Lid for a window cleaning robot's suction duct (-3 kPa) and its two greased gear cases. Glass is z=0, fan axis 0/0, positions x/y in mm; * repeats half a turn round.

It lies on the chassis at z=31; round the duct the walls stop at z=30, under a foam gasket 1.5 mm thick and 3.2 mm wide that is glued to the lid. Screws 97.3/-23.3*, 118/5.6*, 96/52*, 47.6/58.8*. Gears below: radius 26 at 74/0* to z=36 (its shaft clip, 12 across, to z=37), radius 18.6 at 97.2/20.2* to z=43.5.

It holds 6x10x6 bushes at 74/0*, z=39–45 (40 N sideways); 4 mm pins at 97.2/20.2*, ending at z=48 (45 N); motors* 27.7x37.8, front x=78, y=41.2, z=40, with 1.2 mm front plates of radius 14; worm bearings* 7x3 from x=108.8 on that axis (23 N along it).

Above: fan housing, bore 81, screws ±23/±39.8; the impeller's turning neck, 24.4 across, from z=31.2; main board screw -60/-20, z=50; pressure tube, 2.5 bore, -41.3/20.5. Round it all, the shell: inside radius 63 about 72/0* at z=44.5, leaning in by 25° above that. Each motor sheds 4 W on average; cooling air lies above the lid. 0–40 °C; 100,000 a year.

Duct and gear cases share one lid, so one tool places the upper ends of shafts and pins and the tips of the worms. It is moulded in ABS with 1.6 mm walls. Cases, motor humps and bearing pockets open downward with draft, so one core forms them without slides. The end faces of the bearing pockets, about 5 mm high, have no draft, which keeps the bearings' play small; nor have the front plates' grooves, up to 3 mm deep, the pin holes and the pressure nipple's bore. The core must be polished at all of these.

The gear cases' ceiling is at z=45.5, 2 mm above the taller gear. Low ribs stiffen the flat roof round each bush. Six crush ribs centre each bush, where a plain moulded bore would vary.

A pocket 3.1 mm wide holds each worm bearing. Its shoulders open to 5.6 mm, so they touch only the outer ring and take the 23 N both ways. The motor humps pinch the cans by 0.08 mm, and a grooved rib keeps each front plate in place. A slot of 21 x 5 mm in each hump's crown lets cooling air in.

The fan's mouth is 25.3 mm across, 0.45 mm clear of the turning neck, which keeps backflow small. A low ring centres the housing.

The part in build123d (millimetres):

```python
"""Duct cover. Its deck shuts the duct; its two domes cover the gear cases, and lead the shell's cooling air round the motors."""

import functools
import math
from build123d import *

UP = (Align.CENTER, Align.CENTER, Align.MIN)
CUT = Mode.SUBTRACT
HALF_TURN = Rot(0, 0, 180)


def slope(angle):
    return math.tan(math.radians(angle))


def polar(r, angle, x=0, y=0):
    return x + r * math.cos(math.radians(angle)), y + r * math.sin(math.radians(angle))


def both_ends(*points):
    """The points, and the same half a turn about the fan's axis."""
    return [*points, *((-x, -y) for x, y in points)]


PAD_X = 74  # each pad's axis from the fan's
THIN = 1.6
RIB = 1.2
DRAFT = 1
CRUSH, CRUSH_R = 0.1, 0.6  # ribs in a bush's seat stand so far into the bush; their radius
PILOT_D = 2.1
CLEAR_D = 2.9
BOSS_D = 5.6
PILOT_DEPTH = 7
MODULE = 0.8
STARTS, WHEEL_TEETH, PINION_TEETH, GEAR_TEETH = 2, 43, 13, 64
WORM_PD = 6.4
HELIX = math.degrees(math.asin(STARTS * MODULE / WORM_PD))
WORM_PITCH = math.pi * MODULE / math.cos(math.radians(HELIX))
WHEEL_PD = WHEEL_TEETH * WORM_PITCH / math.pi
PIN_BEARING = 41  # from the pad's axis to the compound gear's
PIN_X, PIN_Y = polar(MODULE * (PINION_TEETH + GEAR_TEETH) / 2, PIN_BEARING, PAD_X)
PIN_D = 4
PIN_L = 26
PIN_Z = 22
PIN_BOSS = 7.4
WHEEL_Z = 36.5
WHEEL_W = 7
WORM_X, WORM_Y, WORM_Z = 82, PIN_Y + (WHEEL_PD + WORM_PD) / 2, WHEEL_Z + WHEEL_W / 2
JOURNAL_FROM = 26.8
TIP_OD = 7
TIP_W = 3
TIP_SHOULDER = 5.6
TIP_X = WORM_X + JOURNAL_FROM
DRIVE_D = 27.7
DRIVE_L = 37.8
DRIVE_X = 78  # the can's front
PLATE_T = 1.2
PLATE_TOP = 14
CRADLE_W = 22
CRADLE_T = 1.4
CRADLE_PINCH = 0.08
DECK_Z = 31
DECK_TOP = DECK_Z + THIN
CASE_R, WHEEL_CASE_R, CASE_Z = 27.7, 20.2, 45.5  # middle of the walls round output gear and worm wheel; their ceiling
HUMP_FROM, HUMP_TO, HUMP_R = 52, 83, 15.4  # middle of the walls over each drive motor
COOL_X, COOL_L, COOL_IN_W = 65, 21, 5  # exhaust from the shell enters a slot in each hump's crown and runs round the can
NOSE_X, NOSE_Y, NOSE_R = 114.5, WORM_Y + 5.6, 5  # middle of the walls round the worm; their corner clears the shell
CHANNEL_Y = WORM_Y - HUMP_R  # middle of the duct's sides
EAR_R, EAR_OUT = 3.6, 5.2
EARS = [(polar(CASE_R + EAR_OUT, -45, PAD_X), 135, EAR_OUT), (polar(WHEEL_CASE_R + EAR_OUT, -35, PIN_X, PIN_Y), 145, EAR_OUT),
        ((96, NOSE_Y + EAR_OUT), -90, EAR_OUT), ((HUMP_FROM - 4.4, WORM_Y + HUMP_R + 2.2), 0, 15)]  # screw, and the way and length to the case
COVER_SCREWS = both_ends(*(screw for screw, _, _ in EARS))
GRID_PITCH, GRID_L, GRID_H = 16, 38, 0.8
BUSH_D, BUSH_OD, BUSH_L, BUSH_Z = 6, 10, 6, 39
INLET_D = 22
NECK_GAP = 0.45
MOUTH_D = INLET_D + 2 * RIB + 2 * NECK_GAP
HOUSING_R = 40.5
HOUSING_T = 1.5
STACK_Z = 58
FAN_SCREWS = both_ends(*(polar(HOUSING_R + 5.5, angle) for angle in (60, 120)))
MAIN_Z = 50
MAIN_STUD = (-60, -20)
BARB_D, BARB_BORE, BARB_H = 3.2, 1.3, 7
BARB_AT = (-41.3, 20.5)


def post(points, d, z0, z1, draft=DRAFT, mode=Mode.ADD):
    """Round bosses or cores, d across at z0 and narrowing toward z1."""
    far = d / 2 - abs(z1 - z0) * slope(draft)
    with Locations(*[(x, y, min(z0, z1)) for x, y in points]):
        if draft:
            Cone(*((d / 2, far) if z1 > z0 else (far, d / 2)), abs(z1 - z0), align=UP, mode=mode)
        else:
            Cylinder(d / 2, abs(z1 - z0), align=UP, mode=mode)


def bore(points, d, z0, z1):
    post(points, d, z0, z1, 0, CUT)


def pilots(points, mouth, end, mode=CUT):
    """Cored holes for the self-tapping screws."""
    post(points, PILOT_D + 0.05, mouth, end, 0.6, mode)


def ribbed_seat(points, d, mouth, floor, ribs):
    """A drafted seat with a lead-in, whose crush ribs centre and hold a part of diameter d."""
    way = math.copysign(1, floor - mouth)
    with Locations(*points):
        add(turned((0, mouth), (d / 2 + 0.5, mouth), (d / 2 + 0.12, mouth + 0.4 * way), (d / 2 + 0.04, floor), (0, floor)), mode=CUT)
        with PolarLocations(d / 2 - CRUSH + CRUSH_R, ribs):
            add(turned((0, mouth + 0.5 * way), (CRUSH_R / 2, mouth + 0.5 * way), (CRUSH_R, mouth + 1.2 * way), (CRUSH_R, floor), (0, floor)))


def blade(length, width, z0, z1, draft=DRAFT / 2):
    """A rib along x about the z axis, of that size at z0 and narrowing toward z1."""
    less = abs(z1 - z0) * slope(draft)
    with BuildPart() as rib, Locations(Location((0, 0, z0), (math.copysign(90, z1 - z0), 0, 0))):
        Wedge(length, abs(z1 - z0), width, less, less, length - less, width - less, align=(Align.CENTER, Align.MIN, Align.CENTER))
    return rib.part


def turned(*points, arc=360):
    """The profile (r, z), turned about z; a third number rounds that corner."""
    with BuildPart() as body:
        with BuildSketch(Plane.XZ) as profile:
            with BuildLine():
                Polyline(*[p[:2] for p in points], close=True)
            make_face()
            for r, z, radius in (p for p in points if len(p) == 3):
                fillet(profile.vertices().sort_by_distance((r, z, 0))[0], radius)
        revolve(revolution_arc=arc)
    return body.part


def case_plans(grow):
    """The gear case on +x, grown from the middle of its walls: round output gear and wheel, toward the duct, and along the worm."""
    def box(x0, y0, x1, y1, corner):
        with BuildSketch() as plan, Locations(((x0 + x1) / 2, (y0 + y1) / 2)):
            RectangleRounded(x1 - x0 + 2 * grow, y1 - y0 + 2 * grow, corner + grow)
        return plan.sketch

    def disc(x, y, r):
        with BuildSketch() as plan, Locations((x, y)):
            Circle(r + grow)
        return plan.sketch

    return [disc(PAD_X, 0, CASE_R), disc(PIN_X, PIN_Y, WHEEL_CASE_R), box(HUMP_FROM, -CHANNEL_Y, PAD_X, WORM_Y, 2.6), box(PAD_X - 5, PIN_Y - 4, NOSE_X, NOSE_Y, NOSE_R)]


def along_motor(d, x0, x1):
    return Pos(x0, WORM_Y, WORM_Z) * Rot(0, 90, 0) * Solid.make_cylinder(d / 2, x1 - x0)


def arch(d, x0, x1):
    """A slot for what lies on the worm's axis: round above, and widening below."""
    low = WORM_Z - DECK_Z
    with BuildPart() as slot:
        with BuildSketch(Plane.YZ.offset(x0)), Locations((WORM_Y, WORM_Z)):
            Circle(d / 2)
            Polygon((d / 2, 0), (-d / 2, 0), (-d / 2 - low * slope(2), -low), (d / 2 + low * slope(2), -low), align=None)
        extrude(amount=x1 - x0)
    return slot.part


def cooling_slots(ys, width, z0, z1, grow=0):
    """Slots along both drive motors, of that width at z0 and widening toward z1."""
    with BuildPart() as slots:
        with BuildSketch(Plane.XY.offset(z0)), Locations(*both_ends(*[(COOL_X, y) for y in ys])):
            SlotOverall(COOL_L + 2 * grow, width + 2 * grow)
        extrude(amount=z1 - z0, taper=-DRAFT)
    return slots.part


def hump(grow):
    """The round roof over the drive motor on +x, grown from the middle of its wall."""
    r, lean = HUMP_R + grow, (WORM_Z - DECK_Z) * slope(DRAFT)
    with BuildPart() as body:
        with BuildSketch(Plane.YZ.offset(HUMP_FROM - 2)):
            with BuildLine():
                roof = ThreePointArc((WORM_Y + r, WORM_Z + 0.3), (WORM_Y, WORM_Z + r), (WORM_Y - r, WORM_Z + 0.3))
                Polyline(roof @ 1, (WORM_Y - r - lean, DECK_Z), (WORM_Y + r + lean, DECK_Z), roof @ 0)
            make_face()
        extrude(amount=HUMP_TO - HUMP_FROM + 4)
        add(Pos((HUMP_FROM + HUMP_TO) / 2, WORM_Y) * blade(HUMP_TO - HUMP_FROM + 2 * grow, 4 * r, DECK_Z, STACK_Z, DRAFT), mode=Mode.INTERSECT)
    return body.part


@functools.cache
def chambers(grow):
    """Gear case and motor hump on +x."""
    with BuildPart() as body:
        for plan in case_plans(grow):
            room = extrude(Pos(0, 0, DECK_Z) * plan, CASE_Z + THIN / 2 + grow - DECK_Z, taper=DRAFT, mode=Mode.PRIVATE)
            add(room.fillet(1.3 + grow, room.faces().sort_by(Axis.Z)[-1].edges()))
        add(hump(grow))
    return body.part


pads, pins, roof = both_ends((PAD_X, 0)), both_ends((PIN_X, PIN_Y)), CASE_Z + THIN
ceiling, lip_z = WORM_Z + HUMP_R, WORM_Z - 2.5
with BuildPart() as keepers:  # a rib holds the motor down, and a slot in it the motor's plate
    add(Pos(DRIVE_X + PLATE_T / 2, WORM_Y) * blade(PLATE_T + 2 * CRADLE_T, CRADLE_W, ceiling, WORM_Z + 11.4))
    add(along_motor(DRIVE_D - CRADLE_PINCH, HUMP_FROM, DRIVE_X), mode=CUT)
    add(along_motor(2 * PLATE_TOP + 0.6, DRIVE_X - 0.05, DRIVE_X + PLATE_T + 0.05), mode=CUT)
    add(hump(0), mode=Mode.INTERSECT)
with BuildPart() as tip_seat:  # a pocket for the worm's bearing, with a shoulder on each side of its outer ring
    start, inner = TIP_X - 1.35, WORM_Y - TIP_OD / 2 - 1.35
    add(Pos((start + NOSE_X) / 2, (inner + NOSE_Y) / 2) * blade(NOSE_X - start, NOSE_Y - inner, CASE_Z + 0.4, lip_z, DRAFT))
    add(chambers(0), mode=Mode.INTERSECT)
    add(arch(TIP_SHOULDER, start - 1, NOSE_X), mode=CUT)
    add(arch(TIP_OD, TIP_X - 0.05, TIP_X + TIP_W + 0.05), mode=CUT)
    with BuildSketch(Plane.XY.offset(lip_z)), Locations((TIP_X + TIP_W / 2, WORM_Y)):  # lead-in
        Rectangle(TIP_W + 0.9, TIP_OD + 1)
    extrude(amount=1, taper=25, mode=CUT)
with BuildPart() as grid:  # stiffens the flat roof
    with Locations((PAD_X, 0, roof - 0.2)):
        with GridLocations(GRID_PITCH, 0, 3, 1):
            Box(RIB, GRID_L, GRID_H + 0.2, align=UP)
        with GridLocations(0, GRID_PITCH, 1, 3):
            Box(GRID_L, RIB, GRID_H + 0.2, align=UP)
        Cylinder(BUSH_OD / 2 + 3, GRID_H + 0.2, align=UP)
with BuildSketch() as ears:
    for screw, way, length in EARS:
        SlotCenterPoint(polar(length / 2, way, *screw), screw, 2 * EAR_R)
with BuildPart() as cover:
    with BuildSketch(Plane.XY.offset(DECK_Z)):
        Rectangle(2 * (HUMP_FROM + 4), 2 * CHANNEL_Y + THIN + 0.6)
        Circle(HOUSING_R + HOUSING_T + 0.2)
        add([ears.sketch, HALF_TURN * ears.sketch])
        with Locations(*FAN_SCREWS):
            Circle(EAR_R + 1.6)
    extrude(amount=THIN)
    with PolarLocations(0, 2):
        add(chambers(THIN / 2))
        add(grid.part)
        add(chambers(-THIN / 2), mode=CUT)
        add(arch(DRIVE_D - CRADLE_PINCH, DRIVE_X - DRIVE_L, HUMP_FROM + 2), mode=CUT)
        add(keepers.part)
        add(tip_seat.part)
    add(cooling_slots([WORM_Y], COOL_IN_W, ceiling - THIN, ceiling + THIN), mode=CUT)
    # seats of the bushes and the gear pins
    post(pads, BUSH_OD + 2 * THIN + 0.4, CASE_Z, BUSH_Z)
    ribbed_seat(pads, BUSH_OD, BUSH_Z, BUSH_Z + BUSH_L, 6)
    bore(pads, BUSH_D + 1, BUSH_Z, CASE_Z + 0.6)
    post(pins, PIN_BOSS, CASE_Z, WHEEL_Z + WHEEL_W + 0.2)
    post(pins, PIN_BOSS, roof, PIN_Z + PIN_L + 1.4)
    bore(pins, PIN_D + 0.1, WHEEL_Z, PIN_Z + PIN_L + 0.2)
    post(pins, PIN_D + 1, WHEEL_Z + WHEEL_W + 0.2, WHEEL_Z + WHEEL_W + 0.7, 45, CUT)
    # the fan's mouth, and a spigot for its housing
    add(turned((HOUSING_R - 1.4, DECK_Z), (HOUSING_R - 0.1, DECK_Z), (HOUSING_R - 0.1, DECK_TOP + 1), (HOUSING_R - 0.45, DECK_TOP + 1.4), (HOUSING_R - 1.4, DECK_TOP + 1.4)))
    bore([(0, 0)], MOUTH_D, DECK_Z, DECK_TOP)
    bore(COVER_SCREWS + FAN_SCREWS, CLEAR_D, DECK_Z, DECK_TOP)
    # nipple for the pressure tube, open to the duct below
    post([BARB_AT], BARB_D, DECK_TOP + BARB_H, DECK_TOP, -DRAFT)
    post([BARB_AT], BARB_D + 2.4, DECK_TOP, DECK_TOP + 2.5, 20)
    bore([BARB_AT], BARB_BORE, DECK_Z, DECK_TOP + BARB_H)
    # stud for the main board
    post([MAIN_STUD], BOSS_D, MAIN_Z, roof, -DRAFT)
    post([MAIN_STUD], BOSS_D, CASE_Z, MAIN_Z - PILOT_DEPTH - 1.2)
    pilots([MAIN_STUD], MAIN_Z, MAIN_Z - PILOT_DEPTH)

result = cover.part
```
